- Body of a 750 W servo motor: holds the stator, joins both end pieces and helps to shed about 80 W, to 40 °C air and through the front end piece to the machine plate. Case near 95 °C.
- Datum: rear end face and axis. The end pieces seat 98 mm apart.
- Stator: steel, 74.1 ± 0.045 mm diameter, 58.8 mm long, front end at 75 mm, put in from the rear with retaining compound. Holds 7.17 N m.
- Winding ends: 72 mm diameter, 9 mm past the stator in front; a 73 mm disc behind.
- End pieces: each has a 74.46 mm lip, 4.5 mm long, with an O-ring.
- Four M4 bolts run the full length on an 84 mm circle, at 57.5° and every 90°.
- Four M6 screw heads, 10 mm across, pass lengthwise on a 90 mm circle at 45°.
- Stay within 45 mm of the axis in height and width.
- 30,000 a year.

Almost everything here runs lengthwise, so I extrude the section in 6063 and turn only the bores. Corner channels with floors 39.5 mm from the axis clear the screw heads by at least 0.3 mm and leave 2.5 mm of wall over the stator. The bolts lie in 5 mm ports, open to the channels by a 3 mm slit; 0.5 mm round each bolt takes up the profile's tolerance.

Cooling grooves on the sides deepen from 1.5 to 3.7 mm away from the middle, where the round bore leaves more metal; only the one beside a bolt is shallow. At least 2 mm stays over the stator.

The profile's 72 mm bore is turned to 74 mm for the stator and 73 mm in front of it, which makes a 0.5 mm stop at 75 mm. Both ends get 74.5 mm registers, 5 mm deep. The stator is 0.1 mm tight when cold. Heating the housing to 200 °C opens the bore by 74 × 23e-6 × 180 = 0.3 mm, so the stator drops in. At 95 °C the aluminium outgrows the steel by 74 × (23 − 12)e-6 × 75 = 0.06 mm, which leaves 0.04 mm. With the smallest stator in the largest bore (74 JS7, ± 0.015 mm) that becomes 0.02 mm of play, so the retaining compound must then carry the torque: 7170 / 37 = 194 N over 13,700 mm², or 0.014 N/mm², which is little for it.

The part in CadQuery (millimetres):

```python
"""Housing. z = 0 is the rear end."""

import math
import cadquery as cq

FRAME = 80
HALF = FRAME / 2
FLANGE_T = 8
HOUSING_L = 98
SIDE_HALF, TOP_SHORT, CHANNEL_R = 26.5, 24, 39.5  # the corner channels clear the heads of M6 mounting screws
GROOVE_W, GROOVE_PITCH, GROOVE_R = 3, 4.8, 0.7
SIDE_GROOVE_FIRST, SIDE_GROOVE_DEPTHS = 8.2, (1.5, 2.7, 3.7, 3.7)
TOP_GROOVE_FIRST, TOP_GROOVE_DEPTH = 14.6, 2.7
SHALLOW_GROOVE = 0.75  # beside a tie bolt, and in the channels' walls
WALL_GROOVES, LEDGE_GROOVE, WALL_GROOVE_W = (33.6, 37.2), 31.2, 2
BOLT_CIRCLE = 84
BOLT_ANGLE = 57.5
BOLT_PORT, BOLT_PORT_SLIT = 5, 3  # open along the corner channels; 0.5 round the bolt takes up the profile's tolerance
INSULATOR_BORE, STATOR_BORE = 73, 74
REGISTER_D = 74.5
REGISTER_L = 5
SHIELD_AT = -FLANGE_T - HOUSING_L
STACK_AT = -31


def turned(point, degrees):
    """A corner (x, y) turned about the origin."""
    c, s = math.cos(math.radians(degrees)), math.sin(math.radians(degrees))
    return (point[0] * c - point[1] * s, point[0] * s + point[1] * c)


def bore(contour):
    """A turned contour closed to the axis and revolved about z."""
    corners = [(0, contour[0][1]), *contour, (0, contour[-1][1])]
    return cq.Workplane("XZ").polyline(corners).close().revolve(360, (0, 0, 0), (0, 1, 0))


def body_corners():
    """The square with a channel at each corner."""
    floor = CHANNEL_R * math.sqrt(2)
    upper = [(HALF, SIDE_HALF), (floor - SIDE_HALF, SIDE_HALF), (SIDE_HALF, floor - SIDE_HALF), (SIDE_HALF, HALF),
             (-TOP_SHORT, HALF), (-TOP_SHORT, floor - TOP_SHORT), (SIDE_HALF - floor, SIDE_HALF), (-HALF, SIDE_HALF)]
    return upper + [(-x, -y) for x, y in upper]


def grooves(points, width, height):
    """Rounded bars along the housing, at the points and diametrically opposite."""
    return (
        cq.Workplane("XY")
        .pushPoints(points + [(-x, -y) for x, y in points])
        .rect(width, height)
        .extrude(HOUSING_L)
        .edges("|Z")
        .fillet(GROOVE_R)
    )


def extruded_profile():
    """The extruded profile."""
    body = cq.Workplane("XY").polyline(body_corners()).close().extrude(HOUSING_L).edges("|Z").fillet(0.8)

    for side in (1, -1):
        for k, depth in enumerate(SIDE_GROOVE_DEPTHS):
            depth = SHALLOW_GROOVE if (side, k) == (-1, 3) else depth
            at = (HALF, side * (SIDE_GROOVE_FIRST + k * GROOVE_PITCH))
            body = body.cut(grooves([at], 2 * depth, GROOVE_W))
        for k in range(2):
            depth = SHALLOW_GROOVE if (side, k) == (1, 1) else TOP_GROOVE_DEPTH
            at = (side * (TOP_GROOVE_FIRST + k * GROOVE_PITCH), HALF)
            body = body.cut(grooves([at], GROOVE_W, 2 * depth))

    walls = [(-TOP_SHORT, y) for y in WALL_GROOVES] + [(SIDE_HALF, LEDGE_GROOVE)]
    body = body.cut(grooves(walls, 2 * SHALLOW_GROOVE, WALL_GROOVE_W))
    body = body.cut(grooves([(-LEDGE_GROOVE, SIDE_HALF)], WALL_GROOVE_W, 2 * SHALLOW_GROOVE))

    port_x, port_y = turned((BOLT_CIRCLE / 2, 0), BOLT_ANGLE)
    port = (
        cq.Workplane("XY", origin=(port_x, port_y, 0))
        .circle(BOLT_PORT / 2)
        .extrude(HOUSING_L)
        .moveTo(BOLT_PORT / 2, 0)
        .rect(BOLT_PORT, BOLT_PORT_SLIT)
        .extrude(HOUSING_L)
    )
    for k in range(4):
        body = body.cut(port.rotate((0, 0, 0), (0, 0, 1), 90 * k))

    def is_lip(edge):
        center = edge.Center()
        for k in range(4):
            x, y = turned((center.x, center.y), -90 * k)
            if (math.dist((x, y), (port_x, port_y)) < BOLT_PORT
                    and math.isclose(abs(y - port_y), BOLT_PORT_SLIT / 2, abs_tol=1e-5)):
                return True
        return False

    return body.edges("|Z").filter(is_lip).fillet(0.4)


STATOR_STOP = STACK_AT - SHIELD_AT
REGISTER = [(REGISTER_D / 2 + 0.4, 0), (REGISTER_D / 2, 0.8), (REGISTER_D / 2, REGISTER_L)]
HOUSING_REAR_BORE = [*REGISTER, (STATOR_BORE / 2, REGISTER_L + 1), (STATOR_BORE / 2, STATOR_STOP),
                     (INSULATOR_BORE / 2, STATOR_STOP), (INSULATOR_BORE / 2, HOUSING_L - REGISTER_L + 1)]
HOUSING_FRONT_BORE = [(r, HOUSING_L - z) for r, z in REGISTER]

housing = extruded_profile().cut(bore(HOUSING_REAR_BORE)).cut(bore(HOUSING_FRONT_BORE))

result = housing
```
